- Takes the drive from a servo motor's pinion and passes it on to the next wheel. z from the case's underside.
- Turns on a fixed, greased steel pin, 1.5 mm.
- Driven by a brass pinion: 9 teeth, module 0.3, 20°, shift +0.4, centres 8.7 mm, z 19.6 to 21.3. Ratio 49 : 9.
- Drives an acetal wheel: 49 teeth, module 0.3, shift +0.08, tip 15.3 mm, centres 9.0 mm, z 21.4 to 22.7. Ratio 49 : 10.
- Thrust faces: a boss at z 19.9 below, another gear at z 23.1 above.
- Side room: 7.8 mm radius from the pin.
- Carries 15 mN m in the worst stall. About 2,500 rpm at 4.8 V, at up to 70 °C.
- Yearly need: 200,000.

This is the fastest idler, so low friction on the pin counts for more than strength. Acetal runs well on greased steel, and moulding gives both rows of teeth in one shot. They lie in the same mould half as the bore's core pin, so they stay concentric.

The wheel has 49 teeth, 15.04 mm across, and is only 1.0 mm thick. That puts its top at z 21.0, 0.4 mm under the next wheel, which passes over it. The ten-tooth pinion above has a shift of +0.45 for a thicker root. It runs up to z 23.0, past its mate's whole face, with 0.1 mm of end play at each end.

The bore is 1.53 mm, 0.03 mm over the pin. That is finer than ordinary moulding, so the core pin is sized at the first shots. I estimate 40 MPa at the pinion's root in the worst stall, to be tested warm.

The part in CadQuery (millimetres):

```python
"""First gear."""

import math
import cadquery as cq

LEAD_IN = 0.3
CENTRE_X = -1.3
END_X = -10.3
MOTOR_X = CENTRE_X - 8.7
PIN_BOSS_TOP = 19.9
PRESSURE_ANGLE = 20.0
BACKLASH = 0.03  # with the bearings' play it leaves 1.2 degrees at the output
STAGE_1 = dict(module=0.3, centres=CENTRE_X - MOTOR_X, pinion=(9, 0.4, 3.5, 2.2), wheel=(49, -0.4, 15.04, 13.75))
STAGE_2 = dict(module=0.3, centres=CENTRE_X - END_X, pinion=(10, 0.45, 3.85, 2.58), wheel=(49, 0.08, 15.3, 14.0))
END_PLAY, WHEEL_GAP = 0.1, 0.4  # at each thrust face, and between wheels that pass over each other
GEAR_BORE = 1.53  # formed on ground core pins, which are sized at the first shots to hold +0.02
FIRST_FACE = 1.0
SECOND_FACE = 1.3
FIRST_Z = PIN_BOSS_TOP + END_PLAY
SECOND_Z = FIRST_Z + FIRST_FACE + WHEEL_GAP
THIRD_Z = SECOND_Z + SECOND_FACE + WHEEL_GAP
FIRST_TOP = THIRD_Z - END_PLAY


def lean(height, angle):
    """How far a drafted wall leans over its height."""
    return height * math.tan(math.radians(angle))


def polar(r, degrees):
    return r * math.cos(math.radians(degrees)), r * math.sin(math.radians(degrees))


def level(z):
    return cq.Workplane("XY", origin=(0, 0, z))


def bore(d, depth, lead_in, taper=0.0, flare=0.6):
    """A flat-bottomed hole from z = 0 down, with a lead-in; it narrows by the taper."""
    return (
        cq.Workplane("XZ")
        .polyline([(0, 0), (0, -depth), (d / 2 - lean(depth, taper), -depth), (d / 2, -lead_in), (d / 2 + flare * lead_in, 0)])
        .close()
        .revolve(360, (0, 0), (0, 1))
    )


def gear_outline(stage, member, toward, z):
    """Involute teeth with round roots. A pinion points a tooth, and a wheel a gap, toward its mate."""
    module, (teeth, shift, tip_d, root_d), alpha = stage["module"], stage[member], math.radians(PRESSURE_ANGLE)
    base, tip, root = module * teeth / 2 * math.cos(alpha), tip_d / 2, root_d / 2
    involute = lambda a: math.tan(a) - a
    half = lambda r: math.degrees((math.pi / 2 + 2 * shift * math.tan(alpha) - BACKLASH / module / 2) / teeth + involute(alpha) - involute(math.acos(min(base / r, 1))))
    foot, pitch = max(base, root + 0.3 * module), 360 / teeth
    middle = foot + 0.45 * (tip - foot)
    first = toward + (pitch / 2 if member == "wheel" else 0)
    outline = level(z).moveTo(*polar(foot, first - half(foot)))
    for k in range(teeth):
        mid = first + pitch * k
        outline = (
            outline.threePointArc(polar(middle, mid - half(middle)), polar(tip, mid - half(tip)))
            .lineTo(*polar(tip, mid + half(tip)))
            .threePointArc(polar(middle, mid + half(middle)), polar(foot, mid + half(foot)))
            .threePointArc(polar(root, mid + pitch / 2), polar(foot, mid + pitch - half(foot)))
        )
    return outline.close()


wheel = gear_outline(STAGE_1, "wheel", 180, FIRST_Z).extrude(FIRST_FACE)
pinion = gear_outline(STAGE_2, "pinion", 180, FIRST_Z + FIRST_FACE).extrude(FIRST_TOP - FIRST_Z - FIRST_FACE)
hole = bore(GEAR_BORE, FIRST_TOP - FIRST_Z, LEAD_IN).rotate((0, 0, 0), (1, 0, 0), 180).translate((0, 0, FIRST_Z))

result = wheel.union(pinion).cut(hole)
```
